The body and the propeller of a flying toy turn in opposite directions about one still spindle, which a child holds by a cap at each end. Heights are from the lower cap's outer face.

The lower cap's bore runs from its floor at 1.7 mm up to 7.0, 1.78 wide up to 4.2 and 1.98 above; the upper cap's, 1.78 wide, runs from 34.05 to its floor at 37.9. Two ball bearings of 2 mm bore sit at 16.5 to 18.5 and 31.7 to 33.7, and both have to pass over the top end. Between 7.3 and 15.6 a gear with a 2.1 mm bore runs on the spindle. It lifts with about 0.2 N against a washer of 2.2 mm bore, whose top is at 15.9. That lift must reach the lower bearing's inner ring, 2.6 across, without touching the outer ring's shield recess, 3.3 across.

Both caps are pinched with 30 N, 3 mm off centre on the same side. Quantity: 300,000 a year.

Bending governs. The off-centre pinch gives 30 × 3 = 90 N·mm along the whole length. At the 1.8 mm ends that is 157 MPa, and compression adds 12. Hardened 420 stainless steel carries this easily and gives the gear a hard surface to run on.

The spindle is 36.2 mm long. Its running lengths are 2.0 mm and its ends 1.8, knurled to 1.92 to grip the caps. The crests stay below 2.0, so the bearings slide over them.

A collar of 2.8 × 0.6 mm fills the space between washer and lower bearing. It is wider than the washer's bore, so it takes the lift, and narrow enough to clear the shield recess. Turning it would mean cutting about half of a 2.8 mm bar away. Heading upsets it from wire instead, and the running lengths are ground after hardening.

The part in FreeCAD (millimetres):

```python
"""Spindle."""

import FreeCAD as App
import Part
from FreeCAD import Vector

FLOOR_Z = 16.5
SPINDLE_D = 2.0
KNURL_D = 1.8  # before knurling; the knurls' crests rise to 1.92 and are not drawn
SPINDLE_FOOT_Z, SPINDLE_TOP_Z = 1.7, 37.9
LOW_KNURL_Z, HIGH_KNURL_Z = 4.2, 34.1  # the lower cap also grips the full diameter above its knurl
COLLAR_D, COLLAR_T = 2.8, 0.6


def turned(*points):
    """A section of (radius, height) corners, revolved about z."""
    corners = [Vector(r, 0, z) for r, z in points]
    section = Part.Face(Part.makePolygon(corners + corners[:1]))
    return section.revolve(Vector(0, 0, 0), Vector(0, 0, 1), 360)


def spindle_outline(r):
    """The spindle's (radius, height) corners, with its running lengths at radius r."""
    end, collar = KNURL_D / 2, FLOOR_Z - COLLAR_T
    step = 1.5 * (r - end)
    return [(0, SPINDLE_FOOT_Z), (end - 0.1, SPINDLE_FOOT_Z), (end, SPINDLE_FOOT_Z + 0.3), (end, LOW_KNURL_Z), (r, LOW_KNURL_Z + step), (r, collar), (COLLAR_D / 2, collar), (COLLAR_D / 2, FLOOR_Z),
            (r, FLOOR_Z), (r, HIGH_KNURL_Z - step), (end, HIGH_KNURL_Z), (end, SPINDLE_TOP_Z - 0.3), (end - 0.1, SPINDLE_TOP_Z), (0, SPINDLE_TOP_Z)]


def make_spindle():
    return turned(*spindle_outline(SPINDLE_D / 2))


result = make_spindle()
Part.show(result)
```
